Each wheel of a heavy transfer cart turns on a fixed axle held in a 25 mm carrier plate with an 80 mm bore and four M16 screws on a 125 mm circle. From the plate's inner face outward, two 32212 bearings (60 mm bore) have their backs at 72 and 175 mm, a 13 mm locknut M60 x 2 follows, a seal runs on 80 mm just before the first bearing, and the tyre's middle is at 145 mm. The wheel presses with 33 kN, or in a sideways skid with 22 kN plus 13 kN outward at the floor, 150 mm below; inward, the axle must touch a cylinder whose skin is 35 mm from the plate when the carrier rocks by 3°. Yearly need: 240.

The skid sets the material. At the first bearing's shoulder the moment is 22 kN x 73 mm + 13 kN x 150 mm = 3.6 kN m. On a 60 mm journal that makes about 168 MPa, before any notch effect at the step, so I turn the axle from quenched and tempered 42CrMo4. Journal and seal land are ground. If the journal met the shoulder in a sharp corner, repeated skids could start a crack there, and no grinding wheel could reach into it. So that corner has a radius of 1.5 mm, which clears the bearing's own 2 mm corner. The shank's corner at the flange is under 22 kN x 145 mm + 13 kN x 150 mm = 5.1 kN m, or about 102 MPa, and has a radius of 1 mm for the same reason. A sharp edge of the plate's bore would ride on that radius and hold the flange off the plate, so I ask the plate's designer for a 1.5 mm chamfer on that side of the bore.

The 80 mm shank fills the carrier's bore and runs on under the seal, so one diameter serves as both seat and seal land. It ends at the bearing's shoulder.

On the inner side is a 160 mm flange, which rests against the plate and takes the four M16 threads. It is 30.5 mm thick, more than the threads need, because its face is also the rocking stop. That leaves 4.5 mm to the cylinder, and the flange's edge, 80 mm from the axis, closes that gap at about 3°.

CAD program (CadQuery, mm):

```python
"""Stub axle. z = 0 is the flange's free face and z runs outward, so the plate's inner face is at z = 30.5.
The stations below count from the cylinder's axis, 130 mm from the plate's inner face."""

import math
import cadquery as cq

CARRIER_Y = 130
FLANGE_Y, FLANGE_D, AXLE_D, JOURNAL_D = 99.5, 160, 80, 60  # the flange meets the cylinder at the end of the carrier's rocking
INNER_CONE_Y = 202
OUTER_CONE_Y = 305
AXLE_END = 319
JOURNAL_FILLET, FLANGE_FILLET = 1.5, 1  # they clear the bearing's 2 mm corner and the 1.5 mm chamfer of the plate's bore


def circle(d, count, start=0):
    """Points on a bolt circle."""
    return [polar(d / 2, start + 360 * k / count) for k in range(count)]


def polar(r, angle):
    return r * math.cos(math.radians(angle)), r * math.sin(math.radians(angle))


AXLE_SCREWS = circle(125, 4, 45)


def section(points, z0=0):
    """Half section (radius, z) of a turned piece; z0 is the station of its origin."""
    return cq.Workplane("XZ").polyline([(r, z - z0) for r, z in points]).close()


AXLE_R, JOURNAL_R = AXLE_D / 2 - 0.02, JOURNAL_D / 2 - 0.01
THREAD_Y = OUTER_CONE_Y - 1
AXLE_PROFILE = [(0, FLANGE_Y), (FLANGE_D / 2, FLANGE_Y), (FLANGE_D / 2, CARRIER_Y), (AXLE_R, CARRIER_Y), (AXLE_R, INNER_CONE_Y - 3), (AXLE_R - 1.5, INNER_CONE_Y),
                (JOURNAL_R, INNER_CONE_Y), (JOURNAL_R, THREAD_Y - 4), (JOURNAL_R - 1.5, THREAD_Y - 4), (JOURNAL_R - 1.5, THREAD_Y), (JOURNAL_R, THREAD_Y),
                (JOURNAL_R, AXLE_END - 1.5), (JOURNAL_R - 1.5, AXLE_END), (0, AXLE_END)]

axle = section(AXLE_PROFILE, FLANGE_Y).revolve(360, (0, 0, 0), (0, 1, 0))
for r, y, size in ((JOURNAL_R, INNER_CONE_Y, JOURNAL_FILLET), (AXLE_R, CARRIER_Y, FLANGE_FILLET)):
    axle = (
        axle.edges("%CIRCLE")
        .filter(lambda e: abs(e.radius() - r) < 1e-3 and abs(e.Center().z - (y - FLANGE_Y)) < 1e-3)
        .fillet(size)
    )

screw_holes = cq.Workplane("XY").pushPoints(AXLE_SCREWS).circle(16 / 2).extrude(CARRIER_Y - FLANGE_Y)

result = axle.cut(screw_holes)
```
